- Joins a gripper's pull rod to a jaw. Two work side by side on each of two jaws: four per gripper, 48 a year.
- Hole centres: 38.1 mm apart.
- Pins at both ends: 4 mm diameter, stepped down to 3 mm where they enter the link. They must be held for good.
- Across the gripper, the link has the space from 5.1 to 7.5 mm off the middle plane. A fixed frame wall stands beyond.
- At the rod, the pins of the upper and lower jaw are only 8 mm apart, and both links swing in the same plane.
- Pull: 327 N per link at the drive's peak, and 880 N when a dragged tool levers one jaw open.
- Sludge and wash water.

Two gaps fix most of this piece. With the rod's pins 8 mm apart, a round end 7.6 mm wide leaves 0.4 mm to its neighbour at any angle. A thickness of 2 mm leaves 0.4 mm to the frame.

No head or clip fits into 0.4 mm. The 3 mm holes are therefore countersunk to 4 mm, and the pins' ends are riveted into them flush.

At a hole, about 9 mm² of metal remains, so 880 N gives 98 MPa. Ordinary 316 sheet carries that and stands the sludge.

The outline is laser-cut. The holes are drilled, reamed and countersunk in a jig, because their spacing sets how evenly the two jaws close.

The part in build123d (millimetres):

```python
"""Jaw link. z = 0 is its inner face, 5.1 mm off the gripper's middle plane; z points to the frame wall."""

import math
from build123d import *

PITCH = {1.6: 0.35, 2.5: 0.45, 3: 0.5, 4: 0.7, 5: 0.8, 6: 1, 8: 1.25, 10: 1.5}
JAW_PIN = (78, 19)
ROD_PIN = (43, 4)
LINK_L = math.dist(JAW_PIN, ROD_PIN)
LINK_W = 7.6
LINK_T = 2
LINK_PIN = 4
LINK_RIVET = 3
SIDES = {"+X": (1, 0, 0), "-X": (-1, 0, 0), "+Y": (0, 1, 0), "-Y": (0, -1, 0), "+Z": (0, 0, 1), "-Z": (0, 0, -1)}
CUT = Mode.SUBTRACT


def on_side(side, at, spots):
    """Places on the face that looks toward side, each with z out of the metal. A spot gives the two other coordinates."""
    k = "XYZ".index(side[1])
    return [Plane((*spot[:k], at, *spot[k:]), z_dir=SIDES[side]).location for spot in spots]


def slot(a, b, width):
    with BuildSketch() as flat:
        SlotCenterPoint(((a[0] + b[0]) / 2, (a[1] + b[1]) / 2), b, width)
    return flat.sketch


def slab(sketch, z0, z1, mode=Mode.ADD, on=Plane.XY):
    """Extrudes a sketch from z0 to z1 above a plane."""
    extrude(on.offset(z0) * sketch, amount=z1 - z0, dir=on.z_dir, mode=mode)


def half_section(outer, inner=None):
    """Half of a round piece from points (diameter, z), both lists rising in z. A third number is a chamfer; ("arc", radius) bulges to the next point."""
    path = [*outer, *(inner or [(0, outer[0][1]), (0, outer[-1][1])])[::-1]]
    points, arcs = [], {}
    for k, p in enumerate(path):
        if p[0] == "arc":
            arcs[len(points)] = p[1]
            continue
        here = Vector(p[0] / 2, p[1])
        if len(p) > 2:
            points += [here + (Vector(q[0] / 2, q[1]) - here).normalized() * p[2] for q in (path[k - 1], path[(k + 1) % len(path)])]
        else:
            points.append(here)
    with BuildSketch() as flat:
        with BuildLine():
            for k, b in enumerate(points):
                if (b - points[k - 1]).length > 1e-6:
                    RadiusArc(points[k - 1], b, -arcs[k]) if k in arcs else Line(points[k - 1], b)
        make_face()
    return flat.sketch


def spun(outer, inner=None, mode=Mode.ADD):
    revolve(Plane.XZ * half_section(outer, inner), Axis.Z, mode=mode)


def hole(side, at, spots, d, depth, thread=0, pitch=0, sink=0, fit=False):
    """Holes from a face. thread: tapped so deep; sink: the mouth's countersink or lead-in; fit: reamed or bored to H7."""
    core = d - (pitch or PITCH[d]) if 0 < thread < depth else d
    mouth = [(d, (d - sink) / 2), (sink, 0)] if sink else [(d, 0)]
    with BuildPart(mode=Mode.PRIVATE) as tool:
        spun([(core, -depth), *([(core, -thread), (d, -thread)] if core < d else []), *mouth])
    add([place * tool.part for place in on_side(side, at, spots)], mode=CUT)


with BuildPart() as link:
    slab(slot((0, 0), (LINK_L, 0), LINK_W), 0, LINK_T)
    hole("+Z", LINK_T, [(0, 0), (LINK_L, 0)], LINK_RIVET, LINK_T, sink=LINK_PIN, fit=True)

result = link.part
```
